Each wheel hub of a small vehicle turns on two sealed ball bearings, 25 x 47 x 12 mm, pressed onto one shaft. This part keeps their inner rings apart while the second is pressed on, so that no force passes through the balls. Datum: shaft axis, and the inside face of the first bearing.

- The second bearing's inside face is at 25 mm.
- Shaft 25.01 mm at the bearing seats and 24.6 mm between them. The part is slipped on over a seat.
- The inner rings measure 32 mm outside; seals begin beyond that.
- The stationary housing around it has a 42 mm bore. Its shoulders for the outer rings are 24.9 mm apart.
- Press force about 2.5 kN.
- Turns with the shaft, dry and enclosed.
- 400 a year.

This is a plain ring, and only its length must be right: 25 mm between two square faces, within 0.05 mm either way. Below 24.9 mm the outer rings would meet the housing's shoulders first, and the press would load the balls. Drawn 6061-T6 tube of 31.75 x 25.4 mm already has useful diameters, so the lathe only faces it, chamfers it and parts it off.

The 25.4 mm bore slides over the 25.01 mm seat with 0.39 mm to spare. The outside stays just under the 32 mm of the inner rings. Square edges wouldn't do, though: with its play the ring could sit 0.2 mm off centre, and its edge would then stand 0.07 mm out past an inner ring, toward the seal. So all four edges have a chamfer of 0.5 mm, which leaves end faces of 30.75 x 26.4 mm. Even 0.4 mm off centre, the most that the shaft's 24.6 mm allows, they reach a radius of 15.78 mm and stay inside the rings' 16 mm. They still back most of the rings' face. To the housing there remain 5 mm all round.

The wall has 285 mm² of section. At 2.5 kN that is 9 MPa, and 13 MPa on the 195 mm² of the chamfered end faces, so aluminium is ample. Tumbling takes off the burrs, which could otherwise hold a bearing ring off square.

The part in OpenSCAD (millimetres):

```openscad
// Hub spacer.

$fn = 96;

BEARING_W = 12;
HUB_SPACER = [31.75, 25.4];  // outer diameter, bore
LEAD_IN = 0.5;  // chamfer; it keeps the end faces inside the bearings' inner rings
CARRIER_SPIGOT = 5;
CARRIER_L = 44;
BEARING_SPAN = CARRIER_SPIGOT + CARRIER_L;

module spacer(d, bore, length, edge) {
    ro = d / 2;
    ri = bore / 2;
    rotate_extrude()
        polygon([
            [ri + edge, 0],
            [ro - edge, 0],
            [ro, edge],
            [ro, length - edge],
            [ro - edge, length],
            [ri + edge, length],
            [ri, length - edge],
            [ri, edge]
        ]);
}

spacer(HUB_SPACER[0], HUB_SPACER[1], BEARING_SPAN - 2 * BEARING_W, LEAD_IN);
```
